Air at up to 8 bar drives this double-acting piston in a 25 mm hard-anodised bore, and switches outside the cylinder must sense where it is. From the chamber floor as datum, an acetal end plug with an 8 mm rod hole stands 30 mm up, and the piston must stop against floor and plug after exactly 14.8 mm of travel; air enters through a 7 mm hole in the floor, 8.3 mm off the axis. It carries a hardened steel rod, 8 mm in diameter with an M5 stud 8.8 mm long, and a ring magnet of 24 by 15 by 4 mm, and 3,000 are needed a year.

Floor to plug less travel gives the length, 15.2 mm. All features are round, so I turn the piston from 6061-T6 bar in one chucking, which keeps grooves, pilot and thread concentric.

The body is 24.6 mm across and never touches the bore: a split PTFE ring in the upper groove guides it, and an O-ring in the lower one seals. The magnet sits on a 14.9 mm hub under a circlip, and the hub's end lands on the plug.

The rod's shoulder seats in an 8 mm pilot, 2.5 mm deep. The thread below is blind, with 1.4 mm of metal under it, so no air can leak past the stud. On the floor side a 12 mm boss, 0.5 mm high, takes the landing and leaves a gap, through which the incoming air spreads under the face around it.

The model, in CadQuery:

```python
"""Piston. Origin: the face that lands on the chamber floor."""

import cadquery as cq

LEAD_IN = 0.3
M5 = 5
M5_CORE = 4.2
BORE_D = 25
PISTON_D, PISTON_H, PISTON_CHAMFER = 24.6, 15.2, 0.3
BOSS_D, BOSS_H = 12, 0.5  # lands on the chamber floor
PISTON_GROOVE_D, PISTON_GROOVE_Z, PISTON_GROOVE_W = 21.5, 1.6, 2.65
RING_GROOVE_D = 21.9
RING_GROOVE_Z = 5.25
HUB_D, HUB_PLAY = 15, 0.1  # the hub lands on the plug
PILOT_DEPTH, PISTON_THREAD, PISTON_DRILL = 2.5, 12.6, 13.8  # the rod's shoulder seats on the pilot's floor; the hole is blind
MAGNET_H = 4
MAGNET_Z = 8.9
MAGNET_PLAY = 0.1
CLIP_GROOVE_D = 14.3
CLIP_GROOVE_W = 1.1
ROD_D = 8
CLIP_Z = MAGNET_Z + MAGNET_H + MAGNET_PLAY


def stepped_hole(*steps):
    """The room of a hole that runs down from z = 0, through its (diameter, depth) corners."""
    depth = steps[-1][1]
    points = [(0, 0), *[(a / 2, -b) for a, b in steps], (0, -depth)]
    return cq.Workplane("XZ").polyline(points).close().revolve(360, (0, 0, 0), (0, 1, 0))


def mouth(d, lead=LEAD_IN, depth=0):
    """The two corners of a hole's lead-in."""
    return (d + 2 * lead, depth), (d, depth + lead)


socket = stepped_hole(*mouth(ROD_D), (ROD_D, PILOT_DEPTH), (M5, PILOT_DEPTH), (M5, PISTON_THREAD), (M5_CORE, PISTON_THREAD), (M5_CORE, PISTON_DRILL))

boss = cq.Workplane("XY").circle(BOSS_D / 2).extrude(BOSS_H)
hub = (
    cq.Workplane("XY", origin=(0, 0, MAGNET_Z))
    .circle((HUB_D - HUB_PLAY) / 2)
    .extrude(PISTON_H - MAGNET_Z)
    .faces(">Z")
    .edges()
    .chamfer(PISTON_CHAMFER)
)
piston = (
    cq.Workplane("XY", origin=(0, 0, BOSS_H))
    .circle(PISTON_D / 2)
    .extrude(MAGNET_Z - BOSS_H)
    .edges("%CIRCLE")
    .chamfer(PISTON_CHAMFER)
    .union(boss)
    .union(hub)
)
for z, d, width in ((PISTON_GROOVE_Z, PISTON_GROOVE_D, PISTON_GROOVE_W), (RING_GROOVE_Z, RING_GROOVE_D, PISTON_GROOVE_W), (CLIP_Z, CLIP_GROOVE_D, CLIP_GROOVE_W)):
    groove = cq.Workplane("XY", origin=(0, 0, z)).circle(BORE_D / 2).circle(d / 2).extrude(width)
    piston = piston.cut(groove)

result = piston.cut(socket.translate((0, 0, PISTON_H)))
```
